The foot joins a robot arm to its stand. Heights are from the mounting face, angles from one bolt.

Below: six M10 on a 210 mm circle, and 8 mm pins, 12 mm high, on 220 mm at 90° and 270°. Above, at 116.3 mm, the base joint has a 137 mm socket, 3 mm deep. A V clamp, 10 mm to each side of that plane, grips rims of 156 mm, 4 mm thick, with 20° flanks to a 144 mm neck. Two 8 mm dowels stand 5 mm below the plane at radius 61, ±112.5°.

A light ring, 188 mm outside and 176 mm inside, fills 96 to 105.8 mm; its leads need a 5 mm hole. An M20 × 1.5 power socket sits at 45 mm, 90°. Spare cable inside needs 140 mm across and 70 mm height.

Loads: 800 Nm tilting, 800 Nm twisting. Coolant. 1,500 yearly.

The foot must spread from a 144 mm neck to a 210 mm bolt circle and stay hollow for the cable. I make it a cone in A356, gravity die cast. At 1,500 a year a die pays, and the open underside lets a steel core draw out.

The tilting load puts only 4 × 800 / (6 × 0.21) = 2.5 kN on the worst bolt, so a 14 mm flange of 245 mm diameter is ample. The cone would cover the bolts. Two wide pockets therefore open four of them, and two narrow ones, 24 mm wide, open the rest. Behind the wide pockets the wall is about 8 mm. Recesses inside keep the ribs between them from becoming thick lumps. Upright, the recesses' side walls would have no draft over 86 mm and would grip the steel core. They therefore lean in by 2°, which narrows each recess by 3 mm a side at its top.

An 11 mm ceiling leads the load from the neck into the walls. The spigot, V flange and light seat are turned. The dowels run in radial slots, so only the spigot centres. Below, one pin has a round hole and the other a slot.

The part in build123d (millimetres):

```python
"""Foot."""

import math
from dataclasses import dataclass
from functools import cache
from build123d import *

SHOULDER_HEIGHT = 236.3
WRIST_2_OFFSET = 159.3
WRIST_BRANCH = 72
PILOT_PLAY = 0.06
LEAD_IN = 0.5
EDGE_BREAK = 0.5  # on cut edges that a hand meets
STOUT_WIRE, HEAVY_WIRE, LIGHT_WIRE = 3.8, 3.2, 2.2  # 10, 12 and 16 AWG
THIN_WIRE = 1.2
WIRE_BEND = 3.2
LCC50, MR60, MR30 = (22, 10, 32), (20.5, 8, 30), (12, 5.2, 17)
THREADS = {2: (0.4, 2.4, 3.8, 1.5), 2.5: (0.45, 2.9, 4.5, 2), 3: (0.5, 3.4, 5.5, 2.5), 4: (0.7, 4.5, 7, 3), 5: (0.8, 5.5, 8.5, 4),
           6: (1, 6.6, 10, 5), 8: (1.25, 9, 13, 6), 10: (1.5, 11, 16, 8), 12: (1.75, 13.5, 18, 10)}
JOINT_SIZES = dict(
    name=("Large", "Medium", "Small"),
    radius=(94, 78, 54),
    branch_z=(120, 102, WRIST_2_OFFSET - WRIST_BRANCH),
    branch_x=(116, 102, WRIST_BRANCH),
    overhang=(98, 81, 59),  # from the branch's axis to the cover
    blend=(18, 14, 10),
    cover_h=(7, 7, 6),
    cover_rim=(17, 16, 12),
    cover_bevel=(11, 10, 8),
    cover_screw=(4, 4, 3),
    cover_screws=(6, 6, 6),  # close enough to keep the gasket squeezed between them
    cover_bolt_r=(84, 69, 46.5),
    band_t=(2, 1.5, 1.5),
    clamp_w=(20, 18, 14),
    wall=(6, 5, 4),
    end_wall=(11, 9, 5),  # leads the arm's moment from a V flange into the shell
    rib_t=(10, 8, 5),  # carries the drive
    rim_r=(78, 65, 42.5),  # V flange
    rim_t=(4, 3.5, 3),
    neck_r=(72, 60.5, 39),
    pilot_r=(68.5, 58.5, 36),
    throat_r=(52, 40, 25),  # cable way through a coupling
    dowel=(8, 6, 4),
    dowel_l=(20, 16, 10),  # stands out by its diameter
    clamp_screw=(6, 5, 4),
    clamp_screw_l=(20, 16, 16),
    clamp_bolt_r=(85.5, 71, 47.5),
    clamp_seat=(7, 6, 7),
    clamp_slot=(12, 12, 8),  # for the screw's head
    flange_t=(26, 22, 17),  # output flange
    gear=(40, 32, 20),  # catalogue size of the hat-type strain wave gear
    ratio=(120, 100, 100),  # with the ring as the output, the joint gets one more
    pitch_r=(51, 40.5, 25.5),
    ring_r=(67.5, 55, 35),  # circular spline
    ring_h=(22, 17, 10),
    ring_bolt_r=(61, 50, 31),
    race_r=(70, 58, 36.5),  # crossed roller bearing
    race_h=(28, 22, 16),
    roller=(6.4, 5.2, 4),
    outer_r=(85, 71, 45),
    lip_r=(70, 57.5, 37.5),  # under the output seal
    lip_w=(12, 10, 8),
    lip_seat_r=(87.5, 72.5, 47.5),
    outer_bolt_r=(79, 66, 42),
    hat_t=(4, 3, 3),  # flexspline's flange
    gear_screw=(6, 5, 3),
    flange_screw_l=(60, 40, 30),
    drive_screw_l=(35, 30, 20),
    unit_screw=(4, 3, 2.5),  # holds the drive together and clocks it in the rib
    unit_screw_l=(20, 20, 16),
    cord=(1.5, 1.5, 1),  # O-rings of the gear
    carrier_r=(66, 59, 37),
    carrier_t=(8, 7, 5),
    stator_r=(57.5, 51, 31),
    stator_h=(60, 40, 29),
    winding_h=(7, 5, 4),  # end turns
    trough_h=(0, 0, 2),  # in the bearing shield, for the end turns
    air_gap_r=(38, 37.5, 20.5),
    rotor_dish=(0, 10, 0),  # depth of the hollow in each face of the rotor
    bearing=(6809, 6807, 6805),
    seat_r=(22.5, 17.5, 12.5),
    bearing_r=(29, 23.5, 18.5),
    hub_r=(24, 19, 14),  # under wave generator and rotor
    hub_press=(0.03, 0.025, 0.02),  # on the radius
    land_r=(26, 21, 16),  # under the lip seal
    seal_r=(34, 27.5, 21),
    shaft_bore_r=(17.5, 13, 9.5),
    tube_r=(14, 11, 9),  # cable tube
    tube_bore_r=(10, 8, 6.5),  # the plugs pass through it
    tube_seat_r=(12.5, 10, 8.5),
    nose_r=(12.5, 10, 8),  # the tube's threaded end
    key_l=(14, 10, 9),  # straight sides of the flange's slot for the tube's two flats
    tube_nut=(30, 24, 19),  # across flats
    tube_bearing=(6705, 6704, 6703),
    tube_bearing_r=(16, 13.5, 11.5),
    brake_r=(50, 41, 29.5),
    brake_h=(20, 18, 14),
    brake_screw_l=(25, 25, 20),
    plate_screw=((4, 45), (4, 45), (3, 40)),
    plate_hole=(4.5, 4.5, 3.6),
    wire=(HEAVY_WIRE, HEAVY_WIRE, LIGHT_WIRE),  # of the bus in the branch
    tube_wire=(HEAVY_WIRE, LIGHT_WIRE, LIGHT_WIRE),
    motor_wire=(STOUT_WIRE, HEAVY_WIRE, LIGHT_WIRE),
    branch_plugs=((50, 40), (40, 30), (23, 30.5)),  # radii of power plug and signal plug; all pins lie outside the encoder's ring
    tube_plugs=((46, 52), (45, 36), (30.5, 23)),
    side_r=(77, 66, 47.2),  # where the bus passes down beside the drive
    lead_r=(53.5, 47, 26.5),  # where the leads leave the winding
    motor_plug=(LCC50, MR60, MR30),
    motor_plug_r=(55.5, 49.5, 33.5),
    notch_r=(50.5, 45.5, 29.4),  # where the motor's leads leave the encoder plate
    notch_w=(24, 24, 16),
    bridge_r=(37, 35, 23.5),
    pad=((14, 70), (8, 40), (8, 28)),  # under the bridge
    rated=(770, 320, 64),  # N m
    peak=(800, 433, 107),  # N m
    speed=(120, 150, 210),  # degrees a second
)
V_ANGLE = 20
PILOT_H = 2.5
COUPLING_CORD = 1
DOWEL_ANGLE = 112.5  # to each side, so a pair of dowels fits one way only
PIN_PLAY, SLOT_TRAVEL = 0.03, 0.8  # across and along the radial slot that takes a pin
NECK_FILLET = 1
BEARING_W = 7
SPRING_ROOM = 1
SNAP_GROOVE_W = 1.6
KEY_H = 2.5  # the tube's flats lie this deep in the flange
SLIDE_W, SLIDE_T = 5, 1.5
STRETCH = 0.4  # of a band on its clamp
SHIELD_PILOT = 2
ENCODER_ROOM, ENCODER_H, ENCODER_WEB, PLATE_T = 7, 5, 2.4, 4
READER = (8, 20, 14)  # depth, width, screw spacing
BOARD_T, THERMAL_PAD_T = 1.6, 1
COVER_WALL = 2.5
COVER_FIELD = 0.6


class Size:
    """One column of JOINT_SIZES, and the stations along the axis that follow from it."""

    def __init__(self, column):
        pick = lambda *names: [JOINT_SIZES[name][column] for name in names]
        self.radius, self.branch_z, self.overhang, self.cover_h = pick("radius", "branch_z", "overhang", "cover_h")
        self.band_t, self.end_wall, self.throat_r, self.dowel = pick("band_t", "end_wall", "throat_r", "dowel")
        self.clamp_w, self.clamp_screw, self.clamp_bolt_r, self.clamp_slot = pick("clamp_w", "clamp_screw", "clamp_bolt_r", "clamp_slot")
        self.rim_r, self.rim_t, self.neck_r, self.pilot_r = pick("rim_r", "rim_t", "neck_r", "pilot_r")
        self.flange_t, self.ring_h, self.ring_bolt_r, self.pitch_r = pick("flange_t", "ring_h", "ring_bolt_r", "pitch_r")
        self.race_r, self.race_h, self.hat_t, self.cord = pick("race_r", "race_h", "hat_t", "cord")
        self.lip_w, self.carrier_r, self.carrier_t, self.nose_r = pick("lip_w", "carrier_r", "carrier_t", "nose_r")
        self.stator_r, self.stator_h, self.winding_h, self.trough_h = pick("stator_r", "stator_h", "winding_h", "trough_h")
        self.air_gap_r, self.seat_r, self.brake_r, self.brake_h = pick("air_gap_r", "seat_r", "brake_r", "brake_h")
        self.root_t = self.rim_t + (self.rim_r - self.neck_r) * math.tan(math.radians(V_ANGLE))
        self.neck_z = self.clamp_w / 2 + 0.5
        self.clamp_r = self.radius - self.band_t
        self.clamp_slot_r = self.clamp_bolt_r + (self.clamp_slot - THREADS[self.clamp_screw][2] - 1) / 2
        self.band_r = self.clamp_r - STRETCH
        self.rebate_r = self.clamp_r - SLIDE_T
        self.rebate_z = self.neck_z + SLIDE_W
        self.end_wall_z = self.neck_z + self.end_wall
        self.foam_r = self.throat_r + 2
        self.lip_z = self.neck_z + 1.5 + self.lip_w
        self.spring_z = self.flange_t - BEARING_W - SPRING_ROOM
        self.end_z = self.branch_z + self.overhang
        self.cover_ceiling = self.cover_h - COVER_WALL - COVER_FIELD / 2
        self.race_z = self.flange_t + self.ring_h + 1
        self.roller_z = self.race_z + self.race_h / 2
        self.hat_z = self.race_z + self.race_h
        self.carrier_z = self.hat_z + self.hat_t
        self.rib_z = self.carrier_z + self.carrier_t
        self.stator_z = self.rib_z + 1
        self.stack_z = self.stator_z + self.winding_h
        self.stack_h = self.stator_h - 2 * self.winding_h
        self.shield_z = self.stator_z + self.stator_h + 1 + SHIELD_PILOT - self.trough_h
        self.trough = (self.air_gap_r - 0.5, self.stator_r - 1.5)
        self.brake_z = self.shield_z + BEARING_W
        self.hub_z = self.brake_z + SNAP_GROOVE_W
        self.disc_z = self.brake_z + self.brake_h - 4
        self.plate_z = self.brake_z + self.brake_h + ENCODER_ROOM
        self.plate_top = self.plate_z + PLATE_T
        self.motor_ring_z = self.plate_z - 1 - ENCODER_H
        self.output_ring_z = self.plate_top + 1
        self.snap_zs = (self.brake_z, self.motor_ring_z + ENCODER_WEB)
        self.board_z = self.plate_top + ENCODER_ROOM
        self.board_top = self.board_z + BOARD_T
        self.pad_z = self.board_z - THERMAL_PAD_T
        self.post_r = (self.stator_r + self.carrier_r) / 2
        self.brake_bolt_r = self.brake_r - 3.5
        self.encoder_r = self.seat_r + 5.5
        self.reader_r = self.encoder_r + 0.4 + READER[0] / 2
        self.flat_r = self.seat_r - 1.4
        self.thin_r = self.carrier_r - 1.5
        self.plug_r = self.thin_r - 2 * WIRE_BEND * THIN_WIRE
        self.key_r = self.nose_r + 0.1
        self.key_z = self.spring_z - KEY_H
        self.ring_seal_r = self.pitch_r + 1.5 + self.cord / 2
        self.hat_seal_r = self.race_r + 1.5 + self.cord / 2
        self.coupling_seal_r = self.pilot_r + COUPLING_CORD / 2


LARGE, MEDIUM, SMALL = SIZES = [Size(k) for k in range(3)]
FOOT_R, FOOT_BOLT_R, FOOT_PIN_R, FOOT_FLANGE_T, FOOT_CONE_H = 122.5, 105, 110, 14, 96
FOOT_H = SHOULDER_HEIGHT - LARGE.branch_z
FOOT_SEAT_Z, FOOT_SEAT_D = 13, 20
FOOT_SLOT_TRAVEL = 2
WIDE_POCKET, POCKET_R, BOLT_POCKET_W = 104, 94.5, 24
FOOT_ROOM_R, FOOT_WALL = 87, 7
FOOT_RECESS_FROM, FOOT_RECESS_TO = 12, 33  # degrees, under the ribs between the pockets
LIGHT_SEAT_R = 88
LIGHT_LEAD_Z, LIGHT_LEAD_HOLE = FOOT_CONE_H + 4, 5
SOCKET_Z, SOCKET_SEAT_R, SOCKET_SEAT_D = 45, 92, 28


@dataclass
class Holes:
    """A pattern of like holes. Each place lies at a mouth, with its z pointing out of the metal."""

    name: str
    places: list
    d: float
    depth: float
    kind: str = "drill"  # or tap, ream, slot
    through: bool = False
    counterbore: tuple = None
    countersink: float = 0
    fine: float = 0
    travel: float = SLOT_TRAVEL  # between a slot's centres, along the place's x

    @property
    def pitch(self):
        return self.fine or THREADS[self.d][0]

    @property
    def core(self):
        return round(self.d - self.pitch, 2)

    @property
    def core_depth(self):
        return self.depth + (0 if self.through else 3 * self.pitch)


@cache
def slot_room(travel, width, depth):
    """What a slot takes away below its mouth, with the lead-in."""
    with BuildPart() as room:
        with BuildSketch(Plane.XY.offset(-LEAD_IN)):
            SlotCenterToCenter(travel, width + 2 * LEAD_IN)
        extrude(amount=2 * LEAD_IN)
        chamfer(room.edges().group_by(Axis.Z)[0], LEAD_IN)
        extrude(room.faces().sort_by(Axis.Z)[0], depth - LEAD_IN)
    return room.part


def drill(patterns):
    """Cuts hole patterns in the part being built."""
    for holes in patterns:
        if holes.kind == "slot":
            room = slot_room(holes.travel, holes.d, holes.depth + 0.5 * holes.through)
            with Locations(*holes.places):
                add(room, mode=Mode.SUBTRACT)
            continue
        steps = [(holes.d, holes.depth + 0.5 * holes.through)]
        if holes.kind == "tap" and not holes.through:
            steps.append((holes.core, holes.core_depth))
        if holes.counterbore:
            steps.append(holes.counterbore)
        with Locations(*holes.places):
            for d, depth in steps:
                Cylinder(d / 2, depth, align=BELOW, mode=Mode.SUBTRACT)
        if holes.countersink:
            mouth = holes.countersink / 2 + 0.5
            with Locations(*[place * Pos(0, 0, 0.5) for place in holes.places]):
                Cone(1, mouth, mouth - 1, align=BELOW, mode=Mode.SUBTRACT)


ABOVE, BELOW = (Align.CENTER, Align.CENTER, Align.MIN), (Align.CENTER, Align.CENTER, Align.MAX)
FLIP = Rot(180, 0, 0)


def clearance(thread):
    return THREADS[thread][1]


def bolt_circle(r, z, count, start=0, down=False):
    return [Rot(0, 0, start + 360 * k / count) * Pos(r, 0, z) * (FLIP if down else Pos()) for k in range(count)]


def spokes(r, z, count=1, start=0):
    """Places round a cylinder, each with its z pointing outward."""
    return [place * Rot(0, 90, 0) for place in bolt_circle(r, z, count, start)]


def dowel_pair(r, z, down=False):
    return [bolt_circle(r, z, 1, side * DOWEL_ANGLE, down)[0] for side in (1, -1)]


def chamfered(corners):
    """The points of a closed outline; a corner (r, z, c) is broken by c."""
    points = []
    for before, here, after in zip(corners[-1:] + corners, corners, corners[1:] + corners[:1]):
        if len(here) == 2:
            points.append(here)
            continue
        for other in (before, after):
            share = here[2] / math.dist(here[:2], other[:2])
            points.append((here[0] + (other[0] - here[0]) * share, here[1] + (other[1] - here[1]) * share))
    return points


def half_section(corners, plane=Plane.XZ):
    with BuildSketch(plane) as sketch:
        with BuildLine():
            Polyline(*chamfered(corners), close=True)
        make_face()
    return sketch.sketch


def facing_back(corners, z):
    """The same run of corners at the far end of a piece of length z."""
    return [(c[0], z - c[1], *c[2:]) for c in reversed(corners)]


def v_flange(s):
    return [(s.rim_r, 0, 0.3), (s.rim_r, s.rim_t), (s.neck_r, s.root_t)]


def spigot_end(s, bore_r):
    return [(bore_r, -PILOT_H, 1), (s.pilot_r - PILOT_PLAY, -PILOT_H, LEAD_IN), (s.pilot_r - PILOT_PLAY, 0), *v_flange(s), (s.neck_r, s.neck_z)]


def neck_corner(part, s, frame=Pos()):
    """The edge between a V flange's neck and the wall behind it."""
    centre = (frame * Pos(0, 0, s.neck_z)).position
    return [edge for edge in part.edges().filter_by(GeomType.CIRCLE) if abs(edge.radius - s.neck_r) < 0.01 and (edge.arc_center - centre).length < 0.01]


def dowel_slots(s, frame=Pos()):
    return Holes("dowel slots", [frame * p for p in dowel_pair(s.ring_bolt_r, -PILOT_H, down=True)], s.dowel + PIN_PLAY, s.dowel, "slot")


def foot_outline():
    shoulder, ceiling = FOOT_H - LARGE.neck_z, FOOT_H - LARGE.end_wall_z
    return [(FOOT_ROOM_R, 0), (FOOT_R, 0, EDGE_BREAK), (FOOT_R, FOOT_FLANGE_T, EDGE_BREAK), (FOOT_R - 2.5, FOOT_FLANGE_T), (LARGE.radius, FOOT_CONE_H, EDGE_BREAK),
            (LIGHT_SEAT_R, FOOT_CONE_H), (LIGHT_SEAT_R, shoulder, LEAD_IN), *facing_back(spigot_end(LARGE, LARGE.throat_r), FOOT_H),
            (LARGE.throat_r, ceiling), (FOOT_ROOM_R - 3, ceiling, 6)]


def wide_pocket(z):
    """Its section at a height; the walls lean back by the draft."""
    lean = (z - FOOT_FLANGE_T) * math.tan(math.radians(1.5))
    with BuildSketch(Plane.XY.offset(z)) as pocket:
        far = Vector(0, 4 * FOOT_R).rotate(Axis.Z, -WIDE_POCKET / 2)
        Polygon((0, -2 * lean), (far.X, far.Y - 2 * lean), (-far.X, far.Y - 2 * lean), align=None)
        Circle(POCKET_R - lean, mode=Mode.SUBTRACT)
        fillet(pocket.vertices().sort_by(Axis.Y)[:2], 5)
    return pocket.sketch


def bolt_pocket(z):
    lean = (z - FOOT_FLANGE_T) * math.tan(math.radians(1.5))
    with BuildSketch(Plane.XY.offset(z)) as pocket:
        with Locations((FOOT_BOLT_R + 20, 0)):
            SlotCenterToCenter(40, BOLT_POCKET_W + 2 * lean)
    return pocket.sketch


@cache
def foot_pockets():
    with BuildPart() as pockets:
        for pocket in (wide_pocket, bolt_pocket):
            for turn in (0, 180):
                loft([pocket(z).rotate(Axis.Z, turn) for z in (FOOT_FLANGE_T, FOOT_CONE_H + 4)], ruled=True)
    return pockets.part


def recess_sides(z):
    """The room between a recess's side walls at a height; they lean in by the draft, so the core draws out."""
    half = (FOOT_RECESS_TO - FOOT_RECESS_FROM) / 2
    apex = z * math.tan(math.radians(2)) / math.sin(math.radians(half))
    with BuildSketch(Plane.XY.offset(z)) as sides:
        far = Vector(2 * FOOT_R, 0).rotate(Axis.Z, half)
        Polygon((apex, 0), (apex + far.X, -far.Y), (apex + far.X, far.Y), align=None)
    return sides.sketch


def foot_recesses(floor=0):
    inside, wide = FOOT_ROOM_R - 10, FOOT_R - 2.5 - FOOT_WALL
    section = half_section([(inside, floor), (wide + 0.5, floor), (wide + 0.5, 1), (wide, FOOT_FLANGE_T), (LARGE.radius - FOOT_WALL, FOOT_CONE_H - 10), (inside, FOOT_CONE_H - 5)])
    with BuildPart() as recess:
        revolve(section.rotate(Axis.Z, -FOOT_RECESS_TO), Axis.Z, 2 * FOOT_RECESS_TO)
        loft([recess_sides(z) for z in (floor, FOOT_CONE_H)], ruled=True, mode=Mode.INTERSECT)
    middle = (FOOT_RECESS_FROM + FOOT_RECESS_TO) / 2
    with BuildPart() as recesses:
        with Locations(*bolt_circle(0, 0, 2, middle), *bolt_circle(0, 0, 2, -middle)):
            add(recess.part)
    return recesses.part


def foot_holes():
    return [Holes("bolt holes", bolt_circle(FOOT_BOLT_R, 0, 6, down=True), clearance(10), FOOT_FLANGE_T, through=True),
            Holes("pin hole", bolt_circle(FOOT_PIN_R, 0, 1, 90, down=True), 8 + PIN_PLAY, FOOT_FLANGE_T, "ream", through=True, countersink=8 + 2 * LEAD_IN),
            Holes("pin slot", bolt_circle(FOOT_PIN_R, 0, 1, 270, down=True), 8 + PIN_PLAY, FOOT_FLANGE_T, "slot", through=True, travel=FOOT_SLOT_TRAVEL),
            dowel_slots(LARGE, Pos(0, 0, FOOT_H) * FLIP),
            Holes("socket thread", spokes(SOCKET_SEAT_R, SOCKET_Z, 1, 90), 20, 9, "tap", through=True, fine=1.5),
            Holes("light lead hole", spokes(LIGHT_SEAT_R, LIGHT_LEAD_Z, 1, 90), LIGHT_LEAD_HOLE, LIGHT_SEAT_R - LARGE.throat_r, through=True)]


@cache
def make_foot():
    pockets, recesses = foot_pockets(), foot_recesses()
    with BuildPart() as foot:
        revolve(half_section(foot_outline()), Axis.Z)
        fillet(neck_corner(foot, LARGE, Pos(0, 0, FOOT_H) * FLIP), NECK_FILLET)
        add([pockets, recesses], mode=Mode.SUBTRACT)
        with Locations(*bolt_circle(FOOT_BOLT_R, FOOT_SEAT_Z, 6)):
            Cylinder(FOOT_SEAT_D / 2, 2, align=ABOVE, mode=Mode.SUBTRACT)
        with Locations(*spokes(SOCKET_SEAT_R, SOCKET_Z, 1, 90)):
            Cylinder(SOCKET_SEAT_D / 2, 5, align=ABOVE, mode=Mode.SUBTRACT)
        drill(foot_holes())
    return foot.part


result = make_foot()
```
